When a robot vacuum climbs over a door sill its tail can drop onto the edge. A small roller under the dust bin should meet the sill first and roll off it, not scrape.

- It turns on a fixed steel pin, 2 mm across and 24 long, that lies level across the robot, 11 mm above the floor.
- Its pocket in the bin's floor is 19.6 mm wide along the pin and 10 mm across; the roof is 5.1 mm above the pin's axis.
- The bin's underside is 10 mm above the floor, with a frame round the pocket down to 9.4. The plate of the bin's catch, close behind the pocket, reaches down to 8.4. The roller must stand out below both, yet keep 5 mm off a flat floor.

Load: up to 15 N, for a moment at a time. Grit and damp, no grease. Make 100,000 a year.

It runs dry on steel in grit, which is work for acetal; at 15 N nothing stronger is needed.

A diameter of 9 mm puts its lowest point 6.5 mm above the floor: 2.9 mm below the frame and 1.9 mm below the catch's plate, so it lands first, and still clear of flat floor. It leaves 0.6 mm under the pocket's roof. The length of 19 mm leaves about 0.3 mm at each end.

The mould parts at mid-length. The outside is therefore fullest in the middle and falls to 8.76 mm near the ends, where a small bevel keeps the corners from catching. Two core pins meet in the bore, which is 2.1 mm in the middle and 2.3 at the ends, so it turns freely on the 2 mm pin.

The tapered bore bears mostly near its middle. Even on 5 mm of length, 15 N is only 15 / (2 × 5) = 1.5 MPa.

The part in build123d (millimetres):

```python
"""Bin roller, drawn standing on end: its axis is z, with z = 0 at mid-length. In the robot it lies level."""

from build123d import *

BIN_ROLLER_D = 9
BIN_ROLLER_W = 19


def section(points):
    """A closed outline; a point with a third item "arc" is the middle of an arc between its neighbours."""
    edges = []
    for before, here, after in zip(points[-1:] + points, points, points[1:] + points[:1]):
        if len(here) == 3:
            edges.append(Edge.make_three_point_arc(before, here[:2], after))
        elif len(after) == 2:
            edges.append(Edge.make_line(here, after))
    with BuildSketch() as s:
        add(Face(Wire(edges)))
    return s.sketch


def turned(points, start=0, sweep=360, at=(0, 0)):
    """An (r, z) section revolved about an upright axis."""
    with BuildPart() as p:
        revolve((Plane.XZ * section(points)).face(), Axis.Z, sweep)
    return [p.solid().moved(Location((*at, 0), start))]


r, half = BIN_ROLLER_D / 2, BIN_ROLLER_W / 2
with BuildPart() as p:
    add(turned([(1.05, 0), (1.15, -half), (r - 0.6, -half), (r - 0.12, 0.5 - half), (r, 0), (r - 0.12, half - 0.5), (r - 0.6, half), (1.15, half)]))

result = p.part
```
